A robot's forearm leaves its elbow joint at a right angle, and this part joins the two. The datum is the point where the joint's axis (z) and the forearm's axis (x) cross.

- Elbow side: Ø69.96 spigot, 15.5 long, mouth at z = 59. Ten radial M3 countersunk screws 3.7 mm inside the mouth, from 18°, and one M2.5 12.5 mm inside, at 0°, opposite the forearm. A band 8.5 wide sits on Ø77 and is Ø86 outside.
- Forearm side: Ø63.96 spigot, 13.5 long, mouth at x = 57. Eight radial M2.5 countersunk screws 3.15 mm inside, from 22.5°, and one more 11 mm inside, at 0°, opposite the elbow. A band 7 wide sits on Ø70 and is Ø73.5 outside.
- Three wires with plugs up to 10 mm wide pass through.
- Peak load: 70 N m about the elbow's axis.
- Needed: 600 a year, for indoor use with splashes.

Two round seats at 90° with a smooth hollow passage between them call for a cored casting: A356, gravity die cast on a sand core, then milled at both ends and drilled in a jig.

The outside blends from Ø85.5 to Ø73 through circles that fan round the inner corner, so it meets both bands nearly flush. The wall is 5 mm at the middle of the turn. It thickens to about 10 and 7 mm behind the seats, which gives the elbow's spigot a ledge and the machining its stock.

Strength is not the limit. At the middle, Ø79.25/Ø69.25, 70 N m gives 70,000 / 20,400 = 3.4 MPa. The weakest place is the forearm's lip, Ø70 over Ø64, with 7 MPa before its screw holes are taken off.

The passage is nowhere narrower than Ø58, so wires go through with their plugs on.

CAD program (CadQuery, mm):

```python
"""Elbow bend."""

import math
import cadquery as cq

SIDE_OFFSET = 119
CLEARANCE = {2.5: 2.7, 3: 3.4}
CSK_HEAD = {2.5: 5.6, 3: 6.72}
LEAD_IN = 0.5


class Size:
    """A joint: z along its axis toward the cap, x along the side port, the origin where the two cross."""

    def __init__(self, port_d, nose, port, lip, gap, lip_d, seat_d, seat, screw, screws):
        self.port_d = port_d
        self.nose = nose
        self.port = port
        self.lip = lip
        self.gap = gap
        self.lip_d = lip_d
        self.seat_d = seat_d
        self.seat = seat
        self.screw = screw
        self.screws = screws

    mouth = property(lambda s: s.port + s.lip)
    output = property(lambda s: s.nose + s.gap)
    screw_z = property(lambda s: -CSK_HEAD[s.screw] / 2 - 0.35)


LARGE = Size(port_d=97, nose=58, port=59, lip=8.5, gap=1.5, lip_d=87, seat_d=80, seat=15.5, screw=3, screws=12)
MEDIUM = Size(port_d=85.5, nose=50, port=52.5, lip=8.5, gap=1.5, lip_d=77, seat_d=70, seat=15.5, screw=3, screws=10)
SMALL = Size(port_d=73, nose=44.5, port=49, lip=7, gap=2, lip_d=70, seat_d=64, seat=14, screw=2.5, screws=8)
LOCATING, LOCATING_BEHIND, CSK_SUNK = 2.5, 4, 0.1  # the locating screw lies behind the band; the others under it
STOCK = 1.5
BEND_OUT = 50
BEND_IN = LARGE.mouth + LARGE.output + SMALL.mouth + SMALL.output - SIDE_OFFSET - MEDIUM.output - MEDIUM.lip
BEND_WALL, BEND_SECTIONS = 5, 9
sin, cos = (lambda a, f=f: f(math.radians(a)) for f in (math.sin, math.cos))


def revolved(*corners):
    """Half section of (r, z) corners, revolved about z."""
    return cq.Workplane("XZ").polyline(corners).close().revolve(360, (0, 0), (0, 1)).val()


def radial(r, angle, z):
    """A place on a round face, its z pointing outward."""
    return cq.Location((0, 0, 0), (0, 0, 1), angle) * cq.Location((r, 0, z), (0, 1, 0), 90)


def coupling_screws(s, r):
    return [radial(r, 360 * (k + 0.5) / s.screws, s.screw_z) for k in range(s.screws)]


def locating_screw(s, r):
    return radial(r, 0, -s.lip - LOCATING_BEHIND)


def countersunk(d, depth):
    """Cutter for a countersunk screw, clear above its head."""
    hole, head = CLEARANCE[d] / 2, CSK_HEAD[d] / 2 + CSK_SUNK + 0.1
    return revolved((0, depth), (head, depth), (head, 0), (hole, hole - head), (hole, -depth), (0, -depth))


def cut_seat(body, s, mouth):
    place = cq.Location(mouth)
    seat = revolved((0, 0), (s.seat_d / 2 + LEAD_IN, 0), (s.seat_d / 2, -LEAD_IN), (s.seat_d / 2, -s.seat), (0, -s.seat))
    body = body.cut(cq.Workplane(obj=seat.moved(place)))
    for places, d, outside in ((coupling_screws(s, s.lip_d / 2 + 0.1), s.screw, s.lip_d),
                               ([locating_screw(s, s.port_d / 2 + 0.1)], LOCATING, s.port_d)):
        cutter = countersunk(d, (outside - s.seat_d) / 2 + 0.5)
        for at in places:
            body = body.cut(cq.Workplane(obj=cutter.moved(place * at)))
    return body


BEND_SEATS = ((MEDIUM, cq.Plane(origin=(0, 0, BEND_IN + MEDIUM.lip), xDir=(-1, 0, 0), normal=(0, 0, 1))),
              (SMALL, cq.Plane(origin=(BEND_OUT + SMALL.lip, 0, 0), xDir=(0, 0, -1), normal=(1, 0, 0))))


def bend_sections(inside):
    """Circles that fan round the bend's throat, from the size of J3 to the size of the wrist."""
    circles = []
    for k in range(BEND_SECTIONS):
        angle = 90 * k / (BEND_SECTIONS - 1)
        mix = lambda a, b: a + (b - a) * sin(angle) ** 2
        d, reach = mix(MEDIUM.port_d, SMALL.port_d), mix(BEND_OUT, BEND_IN)
        if inside:
            seat = mix(MEDIUM.seat_d, SMALL.seat_d) - 4 * STOCK
            d = seat + (d - 2 * BEND_WALL - seat) * sin(2 * angle) ** 2
        centre = (BEND_OUT - reach * cos(angle), 0, BEND_IN - reach * sin(angle))
        plane = cq.Plane(origin=centre, xDir=(cos(angle), 0, sin(angle)), normal=(sin(angle), 0, -cos(angle)))
        circles.append(cq.Workplane(plane).circle(d / 2).val())
    return circles


def bend_skin():
    skin = cq.Workplane(obj=cq.Solid.makeLoft(bend_sections(False)))
    for s, mouth in BEND_SEATS:
        skin = skin.union(cq.Workplane(mouth).circle(s.lip_d / 2).extrude(-s.lip))
    return skin


def bend_room(beyond=1):
    room = cq.Workplane(obj=cq.Solid.makeLoft(bend_sections(True)))
    for s, mouth in BEND_SEATS:
        room = room.union(cq.Workplane(mouth).workplane(offset=beyond)
                          .circle(s.seat_d / 2 - STOCK).extrude(-(s.seat - STOCK + beyond)))
    return room


piece = bend_skin().cut(bend_room())
for s, mouth in BEND_SEATS:
    piece = cut_seat(piece, s, mouth)

result = piece
```
